When a gale pulls on a cabinet door, its upper latch rod drags the door frame's thin flange outward with up to 670 N. Stiffen the flange there, and carry the switch that senses the rod.

Datum: the flange's lower edge on the rod's centre line, at the flange's rear face; z up, y inward.

- Flange: 2 mm sheet, 44 mm high, then turning forward. The lintel's top flange has its underside at z = 305. Both can be welded.
- Rod: 24 mm wide, from y = 0.3 to 5.3, tip at z = 20 when shut. It slides down to open.
- Switch: 50 mm wide, 8 mm thick, inserts M4 38 mm apart, range 7 mm, looking at the rod's back. Screw heads are 8 mm across and go in front.

Indoors, behind the gasket. 900 a year.

The rod must pass freely, so the stiffener is a fork: a strip 50 mm wide and 319 mm long with a 27 mm notch from below. That leaves 1.5 mm at each side of the rod and 6 mm over its tip. The strip is welded to the flange and reaches up to the lintel's top flange, so the load doesn't hang on the sheet's bend alone.

It is laser-cut from 8 mm mild steel S235, drilled, and painted after welding. With 670 N at the flange's edge, the prongs bend most at the notch's top: 670 × 26 / (2 × 11.5 × 8² / 6) = 71 MPa.

The prongs run 14 mm below the flange's edge to take the switch. Its 4.5 mm holes sit 7 mm down, so the screw heads clear the flange by 3 mm. The plate's thickness also sets the sensing distance: 8 − 5.3 = 2.7 mm, well within range.

The model, in FreeCAD:

```python
"""Lintel keeper."""

import FreeCAD as App
import Part
from FreeCAD import Vector

BACK = Vector(0, 1, 0)


def row(count, pitch, middle=0):
    return [middle + (k - (count - 1) / 2) * pitch for k in range(count)]


CLEAR = {4: 4.5, 5: 5.5, 6: 6.6, 8: 9, 10: 11, 12: 13.5, 14: 15.5, 16: 17.5}
EAVES_Z = 2545
SKIN = 2
DOOR_Z = 280
DOOR_H = 2000
STOP_W = 42
ROD_W = 24
ROD_BITE = 20
KEEPER_W, KEEPER_T, KEEPER_PRONG = 50, 8, 14  # a fork that backs the frame's flange at each rod, against 670 N of gale and gasket
SWITCH_SCREWS = row(2, 38)


def block(x, y, z):
    """A box between limits; one number is a width about zero."""
    limits = [sorted(v) if isinstance(v, (tuple, list)) else (-v / 2, v / 2) for v in (x, y, z)]
    return Part.makeBox(*[b - a for a, b in limits], Vector(*[a for a, b in limits]))


def keeper(ends):
    """z from the edge of the frame's flange."""
    plate = block(KEEPER_W, (0, KEEPER_T), ends)
    slot = block(ROD_W + 3, (0, KEEPER_T), 2 * (ROD_BITE + 6))
    corners = [e for e in slot.Edges if abs(e.BoundBox.YLength - KEEPER_T) < 0.01]
    return plate.cut(slot.makeFillet(2, corners))


part = keeper((-KEEPER_PRONG, EAVES_Z - SKIN - DOOR_Z - DOOR_H + STOP_W))
holes = [Part.makeCylinder(CLEAR[4] / 2, KEEPER_T, Vector(x, 0, -KEEPER_PRONG / 2), BACK) for x in SWITCH_SCREWS]

result = part.cut(holes).removeSplitter()
Part.show(result)
```
